Nineteen contact pins on a robot tool need an insulating holder. Sizes in mm, depths from its top face.
- Pins: ten on an 18.8 circle, eight on 10.4, one central. Each circle has one pin in line with the set screw, on the screw's side. Shanks of 2.02 press in from above; 3 mm collars rest on the face. The shanks need 4 of depth, and the tails end 8.5 down.
- Wires are soldered to the tails with the pins in place, then sealed in epoxy.
- A rubber boot, 26 outside, presses on the face round the pins.
- Housing: a 35 bore, 2 deep, then a 30 bore down to 12.5 with a lead-in at its top. Seal there with a 27.5 × 1.5 O-ring, 4.5 down.
- An M3 set screw with a 2 mm dog, 1.5 long, comes in from one side at 8 down. It must hold the block and stop it turning.
- Show which way round it goes.
- 24 V, splash water.
- 400 a year, and no money for a mould.

Soldering heat reaches the holder through every pin. Acetal melts at about 175 °C, PEEK only near 340, so PEEK it is. Without a mould it is turned from rod and drilled.

A head of 34.7, 2 thick, sits on the housing's step, and a 29.9 body fills the bore. The O-ring's groove has a 27.6 root, which squeezes the cord by 20 %.

From below, a 23 mm cup leaves a web 4 thick for the pins' shanks. The cup is 8 deep, so epoxy covers the tails and their joints with 3.5 to spare. The pin holes are 2.0, a press fit of 0.02; the closest, on the inner circle, keep 2 mm of plastic between them.

The dog enters a hole of 2.15, 1.7 deep, in a wall of 3.45, so it does not break into the cup. The index mark is a shallow dimple 14 from the centre. Its inner edge is at 13.25, just outside the boot's 13, so it makes no leak.

The model, in CadQuery:

```python
"""Contact block."""

from math import cos, radians, sin, tan
import cadquery as cq

EDGE = 0.5
PLAY = 0.3
GROOVE_W = 2
GROOVE_DEPTH = 1.2
RECESS_D = 35
BLOCK_H, BLOCK_HEAD, BLOCK_PLAY, BLOCK_SEAL = 12, 2, 0.1, -4.5
BLOCK_BORE = 30
POT_D, WEB = 23, 4  # a cup under the web holds the epoxy that seals the pins and buries their solder joints
LOCK_Z = -8
DOG_D = 2
DOG_L = 1.5
DOG_HOLE = (DOG_D + 0.15, DOG_L + 0.2)
PIN_RINGS = [(9.4, 10), (5.2, 8), (0, 1)]  # radius, count
PIN_HOLE = 2
MARK_X, MARK_D, MARK_DEPTH = -14, 1.5, 0.3


def polar(radius, angle):
    return radius * cos(radians(angle)), radius * sin(radians(angle))


def circle_of(d, count, start=0):
    return [polar(d / 2, start + 360 * i / count) for i in range(count)]


PINS = [p for radius, count in PIN_RINGS for p in circle_of(2 * radius, count)]
DOG_SEAT = ((BLOCK_BORE - BLOCK_PLAY) / 2, 0, LOCK_Z)


def turned(*profile):
    """A solid of revolution from (diameter, z) corners."""
    return (
        cq.Workplane("XZ")
        .polyline([(d / 2, z) for d, z in profile])
        .close()
        .revolve(360, (0, 0, 0), (0, 1, 0))
    )


def drilled(d, depth):
    """A blind hole down from z = 0, with the point of a 140 degree drill."""
    return turned((0, 0), (d, 0), (d, -depth), (0, -depth - d / 2 * tan(radians(20))))


def groove_root(bore):
    return bore - 2 * GROOVE_DEPTH


head, d, root = RECESS_D - PLAY, BLOCK_BORE - BLOCK_PLAY, groove_root(BLOCK_BORE)
high, low = BLOCK_SEAL + GROOVE_W / 2, BLOCK_SEAL - GROOVE_W / 2
block = turned((0, 0), (head, 0), (head, -BLOCK_HEAD), (d, -BLOCK_HEAD), (d, high), (root, high), (root, low), (d, low),
               (d, EDGE - BLOCK_H), (d - 2 * EDGE, -BLOCK_H), (POT_D, -BLOCK_H), (POT_D, -WEB), (0, -WEB))

result = (
    block.copyWorkplane(cq.Workplane("XY"))
    .pushPoints(PINS)
    .hole(PIN_HOLE)
    .cut(drilled(MARK_D, MARK_DEPTH).translate((MARK_X, 0, 0)))
    .cut(drilled(*DOG_HOLE).rotate((0, 0, 0), (0, 1, 0), 90).translate(DOG_SEAT))
)
```
